This is the middle of a sealed 1 kW servo motor's case; 20,000 a year. Distances run forward from its rear face; the socket side is +x.

- Stator: 76.1 mm across, from 18 to 66, with a lengthwise notch 3.1 wide at +x, floor 36.9 from the axis. It reacts 9.5 N m, up to 100 °C.
- Front flange: joint at 71, spigot 75.9 across, 3 long.
- Rear shield: disc 76.6 across, seated at 3, with ears 5.6 wide out to the tie screws; its spigot, 74.9 across, runs on to 6.
- Four M3 tie screws pass from end to end at x 36, y 20.5 and its quarter turns.
- Rear cap: four M3 at x 36, y −20.5 and its quarter turns, reaching 5 deep.
- Socket, plate 28 × 20 on a gasket of the same outline, centred at y −3, 13.5 forward; M2 screws on 23 × 15; lead pilot 14.6 × 6.6 centred at 10.5.
- M6 screws with 10 mm heads pass outside, on a 90 mm circle at 45°.
- Stay within 80 mm square.

Everything outside runs straight from end to end, so the shape is a hollow 6063-T6 extrusion, sawn, bored, milled and painted. Its barrel is 79.6 mm across, which lets the M6 heads pass by 0.2 mm. Four flats, 49 mm wide, form eight shoulders for the tie and cap screws.

The bore is 76 mm, so the stator shrinks in with 0.1 mm of interference. Hoop stress stays under 70,000 × 0.1 / 76 = 92 MPa in the 1.8 mm wall. At 100 °C only about 0.03 mm is left, so a hole for an M3 grub screw meets the stator's notch; the socket covers it. A step to 75 mm stops the stack at 18 mm and takes the shield's spigot.

A recess 3 mm deep swallows the shield's disc and ears. The leads leave through a slot of 15 × 7 mm.

CAD program (FreeCAD, mm):

```python
"""Housing. z runs forward; the rear face, from which the brief counts, lies at z = 19."""

import math

import FreeCAD as App
import Part
from FreeCAD import Vector

CLEAR = {2: 2.4, 3: 3.4, 4: 4.5, 5: 5.5, 6: 6.6}  # clearance holes
PITCH = {2: 0.4, 3: 0.5, 4: 0.7, 6: 1}
LEAD_IN = 0.5
HOUSING_Z = 19
FLANGE_Z = 90
FRAME = 80
BARREL_D, LOBE_R, SCREW_OFFSET = 79.6, 4, 20.5
SCREW_OUT = FRAME / 2 - LOBE_R
SHIELD_SEAT = 22
SHIELD_BORE = 77
EAR_POCKET = 6
CAP_THREAD = 6
STATOR_D = 76
STACK_Z = 37
STATOR_SCREW_Z = 39.5
REAR_BORE = 75
POWER_SCREWS = (23, 15)
POWER_Y = -3
POWER_Z = 32.5
LEAD_SLOT, LEAD_SLOT_Z = (15, 7), 29.5


def swung(point, angle):
    a = math.radians(angle)
    return (point[0] * math.cos(a) - point[1] * math.sin(a),
            point[0] * math.sin(a) + point[1] * math.cos(a))


def corners(across, up, at=(0, 0)):
    return [(at[0] + i * across / 2, at[1] + j * up / 2) for i in (-1, 1) for j in (-1, 1)]


def turned(profile):
    """Revolves a profile of (diameter, z) about z."""
    points = [Vector(d / 2, 0, z) for d, z in profile]
    face = Part.Face(Part.makePolygon(points + points[:1]))
    return face.revolve(Vector(0, 0, 0), Vector(0, 0, 1), 360)


def drill_depth(size, thread):
    return thread + 1.6 * PITCH[size]


def tapped(places, z, size, depth):
    """Blind tapped holes with their drilled run-out and point."""
    core, deep = size - PITCH[size], drill_depth(size, depth)
    hole = turned([(0, 0), (size, 0), (size, depth), (core, depth), (core, deep), (0, deep + 0.3 * core)])
    return [hole.translated(Vector(x, y, z)) for x, y in places]


TIE_SCREWS = [swung((SCREW_OUT, SCREW_OFFSET), 90 * k) for k in range(4)]
CAP_SCREWS = [swung((SCREW_OUT, -SCREW_OFFSET), 90 * k) for k in range(4)]


def body():
    """The barrel with four flats, whose shoulders carry the screws."""
    height = FLANGE_Z - HOUSING_Z
    width = 2 * (SCREW_OFFSET + LOBE_R)
    barrel = Part.makeCylinder(BARREL_D / 2, height, Vector(0, 0, HOUSING_Z))
    flats = [Part.makeBox(x, y, height, Vector(-x / 2, -y / 2, HOUSING_Z))
             for x, y in ((FRAME, width), (width, FRAME))]
    solid = barrel.multiFuse(flats).removeSplitter()
    upright = [e for e in solid.Edges if e.BoundBox.ZLength > height / 2]
    return solid.makeFillet(LOBE_R, upright)


def shield_pocket():
    """A disc with an ear out to each tie screw."""
    depth = SHIELD_SEAT - HOUSING_Z
    disc = Part.makeCylinder(SHIELD_BORE / 2, depth, Vector(0, 0, HOUSING_Z))
    r = EAR_POCKET / 2
    slots = []
    for x, y in TIE_SCREWS[:2]:
        reach = math.hypot(x, y)
        a, b = Vector(-reach, -r, HOUSING_Z), Vector(reach, -r, HOUSING_Z)
        c, d = Vector(reach, r, HOUSING_Z), Vector(-reach, r, HOUSING_Z)
        outline = Part.Wire([
            Part.LineSegment(a, b).toShape(),
            Part.Arc(b, Vector(reach + r, 0, HOUSING_Z), c).toShape(),
            Part.LineSegment(c, d).toShape(),
            Part.Arc(d, Vector(-reach - r, 0, HOUSING_Z), a).toShape(),
        ])
        slot = Part.Face(outline).extrude(Vector(0, 0, depth))
        slots.append(slot.rotated(Vector(0, 0, 0), Vector(0, 0, 1), math.degrees(math.atan2(y, x))))
    return disc.multiFuse(slots).removeSplitter()


def lead_slot():
    across, up = LEAD_SLOT
    corner = Vector(FRAME / 2 - 6, POWER_Y - across / 2, LEAD_SLOT_Z - up / 2)
    slot = Part.makeBox(6, across, up, corner)
    return slot.makeFillet(2.5, [e for e in slot.Edges if e.BoundBox.XLength > 1])


housing = body()
housing = housing.cut(shield_pocket())
housing = housing.cut(turned([
    (0, SHIELD_SEAT), (REAR_BORE + 0.6, SHIELD_SEAT), (REAR_BORE, SHIELD_SEAT + LEAD_IN), (REAR_BORE, STACK_Z), (STATOR_D, STACK_Z),
    (STATOR_D, FLANGE_Z - LEAD_IN), (STATOR_D + 0.6, FLANGE_Z), (0, FLANGE_Z)]))
for x, y in TIE_SCREWS:
    housing = housing.cut(Part.makeCylinder(CLEAR[3] / 2, FLANGE_Z - HOUSING_Z, Vector(x, y, HOUSING_Z)))
for hole in tapped(CAP_SCREWS, HOUSING_Z, 3, CAP_THREAD):
    housing = housing.cut(hole)
housing = housing.cut(lead_slot())
for y, z in corners(*POWER_SCREWS, (POWER_Y, POWER_Z)):
    housing = housing.cut(Part.makeCylinder(1, 7, Vector(FRAME / 2, y, z), Vector(-1, 0, 0)))
housing = housing.cut(Part.makeCylinder(1.5, 3, Vector(FRAME / 2, 0, STATOR_SCREW_Z), Vector(-1, 0, 0)))  # sealed by the socket's gasket

result = housing.removeSplitter()
Part.show(result)
```
